- Inner casing half for a robot's forearm, which is fixed to the upper arm and horizontal when that hangs straight down. The whole arm swings at the shoulder, 15° back and 45° forward. Two per robot, 60 a year; the arms are mirror images.
- Datum: elbow centre, on the inner face of a 5 mm L-shaped arm plate.
- The plate's forearm strip runs to the wrist, 28 mm narrowing to 20. Its upper strip, 24 wide, comes in from above at the elbow with an R10 inner corner.
- Plate holes of 3.4 mm at 30 and 105 toward the wrist, with M3 threads in the outer cover from the plate's far face on.
- The cover joins 6 mm outward; the shared outline is 46 high at the elbow, 40 at the wrist, and rounded 31 behind the elbow.
- The hand starts at 135.5; the upper arm's casing ends 24 above the datum.
- The robot's body passes 15 mm inward.
- People touch it, but the plate takes their pull.

The awkward spot is the elbow, where the plate enters from above through the casing's edge. On the other arm, the same shell is turned over and the plate enters at the opposite edge. I cut the passage through both edges, 30 mm long, so that one part serves left and right. It is longer toward the wrist, where the plate's corner radius widens it.

Sintered PA12 gives this shape without a mould, at 2 mm wall. The outside lies 12 mm inward of the plate, 3 mm clear of the body.

Two 10 mm bosses rest on the plate. Screws enter from the body side into 6.2 mm recesses with 3 mm left under their heads, pass the plate and pull the cover on from behind, so visitors see no screws.

The wrist end is open at 135 mm, because the plate goes on into the hand. The end behind the elbow is closed and rounded. At 46 mm high the shell stops 1 mm short of the upper arm's casing.

CAD program (CadQuery, mm):

```python
"""Forearm shell. The origin is on the parting, 6 mm outward of the datum; the wrist lies toward -z and the robot's body toward -y."""

from math import atan2, cos, hypot, pi, sin
import cadquery as cq

Y = cq.Vector(0, 1, 0)
Z = cq.Vector(0, 0, 1)
CLEAR = {3: 3.4, 4: 4.5, 5: 5.5, 6: 6.6}  # ISO 273 medium
GAP = 0.2  # this shell stops 0.2 short of the parting
ARM_WALL = 2
FOREARM_ROWS = [(-135, 20, 17, 3.5, 20, 3), (-110, 22, 18, 4, 19, 3.5), (-50, 23, 18, 5, 15, 3.5), (0, 23, 18, 5, 12, 3.5),
                (15, 21, 18, 4.5, 11, 3), (26, 15, 17, 4, 9, 3), (31, 7, 14, 3, 5, 2.5)]
ARM_X = 204
ARM_PLATE_IN, ARM_PLATE_HALF = 198, 10
FOREARM_SCREWS = (-30, -105)


def totals(values):
    """The running totals of values, from 0."""
    run = [0]
    for value in values:
        run.append(run[-1] + value)
    return run


def span(run, s):
    """The index of the last entry of run that is not above s."""
    return sum(r <= s for r in run) - 1


def eased(rows, count):
    """count rows on curves that pass through the given ones and never overshoot them."""
    moves = [hypot(b[0] - a[0], b[1] - a[1], max(b[2] - a[2], b[4] - a[4], key=abs)) for a, b in zip(rows, rows[1:])]
    steps = [move ** 0.5 for move in moves]
    rates = [[(v - u) / h for u, v in zip(a, b)] for a, b, h in zip(rows, rows[1:], steps)]
    slopes = [rates[0], *([2 * p * q / (p + q) if p * q > 0 else 0 for p, q in zip(a, b)] for a, b in zip(rates, rates[1:])), rates[-1]]
    run, out = totals(steps), []
    for i in range(count):
        s = i * run[-1] / (count - 1)
        k = min(span(run, s), len(steps) - 1)
        t, h = (s - run[k]) / steps[k], steps[k]
        out.append([(1 + 2 * t) * (1 - t) ** 2 * a + t * (1 - t) ** 2 * h * p + t * t * (3 - 2 * t) * b + t * t * (t - 1) * h * q
                    for a, b, p, q in zip(rows[k], rows[k + 1], slopes[k], slopes[k + 1])])
    return out


def quarter(half, depth, fullness, count):
    """Points (x, y) of a quarter outline from the parting to the middle, closer together round the corner."""
    fine = []
    for k in range(241):
        c, s = cos(k * pi / 480), sin(k * pi / 480)
        r = (abs(c) ** fullness + s ** fullness) ** (-1 / fullness)
        fine.append((half * r * c, depth * r * s))
    headings = [atan2(a[0] - b[0], b[1] - a[1]) for a, b in zip(fine, fine[1:])]
    lengths = totals(hypot(b[0] - a[0], b[1] - a[1]) for a, b in zip(fine, fine[1:]))[1:]
    run = [0, *(length / lengths[-1] + 0.3 * (heading - headings[0]) for length, heading in zip(lengths, headings))]
    points = []
    for k in range(count):
        s = run[-1] * k / count
        i = span(run, s)
        points.append(tuple(u + (v - u) * (s - run[i]) / (run[i + 1] - run[i]) for u, v in zip(fine[i], fine[i + 1])))
    return points + [(0, depth)]


def half_net(rows, gap=GAP, along=24, across=8):
    """The net of points on the front half of a body that stands along z and parts at y = 0."""
    net = []
    for z, half, depth, fullness, *_ in eased(rows, along):
        points = quarter(half, depth - gap, fullness, across)
        net.append([cq.Vector(x, -(y + gap), z) for x, y in [(-x, y) for x, y in points] + points[-2::-1]])
    return net


def run_at(points, k):
    """The direction of a line of points at its k-th."""
    if k in (0, len(points) - 1):
        way = 1 if k == 0 else -1
        return (points[k + way] * 4 - points[k] * 3 - points[k + 2 * way]).normalized() * way
    return (points[k + 1] - points[k]).normalized() + (points[k] - points[k - 1]).normalized()


def slid(row, towards, axis, level):
    """The points of row, each moved along the line to its neighbour until it lies at level along axis."""
    return [p + (q - p) * ((level - p.dot(axis)) / (q - p).dot(axis)) for p, q in zip(row, towards)]


def inset(net, wall):
    """The net that lies wall further in, square to the surface. Its first end is cut level, its last is shut by a flat cap."""
    columns = list(zip(*net))
    inner = [[p - run_at(row, j).cross(run_at(columns[j], i)).normalized() * wall for j, p in enumerate(row)] for i, row in enumerate(net)]
    inner[0] = slid(inner[0], inner[1], Z, net[0][0].z)
    level = net[-1][0].z - wall
    while min(level - p.z for p in inner[-2]) < 0.02:
        del inner[-1]
    inner[-1] = [cq.Vector(p.x, p.y, level) for p in inner[-1]]
    for row in inner:
        row[0], row[-1] = slid((row[0], row[-1]), (row[1], row[-2]), Y, net[0][0].y)
    return inner


def between(a, b, c, t):
    """The point at t of the way from a to b, on the parabola through a, b and c."""
    h, k = (b - a).Length, (c - b).Length
    return a + (b - a) * t + ((c - b) * (1 / k) - (b - a) * (1 / h)) * (t * (t - 1) * h * h / (h + k))


def ribs(net):
    """A spline through each row. Three more at each end keep a loft through them from curling there."""
    first, last = ([[between(*points, t) for points in zip(*rows)] for t in (0.04, 0.16, 0.45)] for rows in (net[:3], net[:-4:-1]))
    return [cq.Edge.makeSpline(row, parameters=list(range(len(row)))) for row in (net[0], *first, *net[1:-1], *last[::-1], net[-1])]


def skin(net):
    """The smooth face through a net, and its edges: first row, last row, first column, last column."""
    loft = cq.Solid.makeLoft([cq.Wire.assembleEdges([rib]) for rib in ribs(net)])
    face = next(f for f in loft.Faces() if f.geomType() == "BSPLINE")
    i, j = len(net) // 2, len(net[0]) // 2
    spots = [cq.Vertex.makeVertex(*p.toTuple()) for p in (net[0][j], net[-1][j], net[i][0], net[i][-1])]
    return face, [min(face.Edges(), key=lambda e: e.distance(spot)) for spot in spots]


def layer(net, wall):
    """The wall that lies under a net."""
    nets = [net, inset(net, wall)]
    (outer, outer_edges), (inner, inner_edges) = map(skin, nets)
    pairs = list(zip(outer_edges, inner_edges))
    chords = [cq.Edge.makeLine(n[-1][0], n[-1][-1]) for n in nets]
    caps = [cq.Face.makeFromWires(cq.Wire.assembleEdges([edge, chord])) for edge, chord in zip(pairs[1], chords)]
    pairs[1] = chords
    sides = [cq.Face.makeRuledSurface(*pair) for pair in pairs]
    return cq.Solid.makeSolid(cq.Shell.makeShell([outer, inner, *caps, *sides])).fix()


PLATE_INNER = ARM_PLATE_IN - ARM_X


def limb_shell(rows, screws):
    """The front half of a limb, with a boss at each screw that reaches the arm plate."""
    shell = cq.Workplane(obj=layer(half_net(rows), ARM_WALL))
    plate = cq.Workplane("XZ", origin=(0, PLATE_INNER, 0))
    for z in screws:
        row = min(eased(rows, 200), key=lambda r: abs(r[0] - z))
        wall = -(row[2] - ARM_WALL / 2)
        shell = shell.union(plate.center(0, z).circle(10 / 2).extrude(abs(wall - PLATE_INNER)))
    spots = [(0, z) for z in screws]
    shell = shell.cut(plate.pushPoints(spots).circle(CLEAR[3] / 2).extrude(3))
    return shell.cut(plate.workplane(offset=3).pushPoints(spots).circle(6.2 / 2).extrude(20))


passage = cq.Workplane(origin=(0, PLATE_INNER - 0.3, -ARM_PLATE_HALF - 7)).box(
    60, 1 - (PLATE_INNER - 0.3), 2 * ARM_PLATE_HALF + 10, centered=(True, False, False)
)
result = limb_shell(FOREARM_ROWS, FOREARM_SCREWS).cut(passage)  # the arm plate passes here, above or below
```
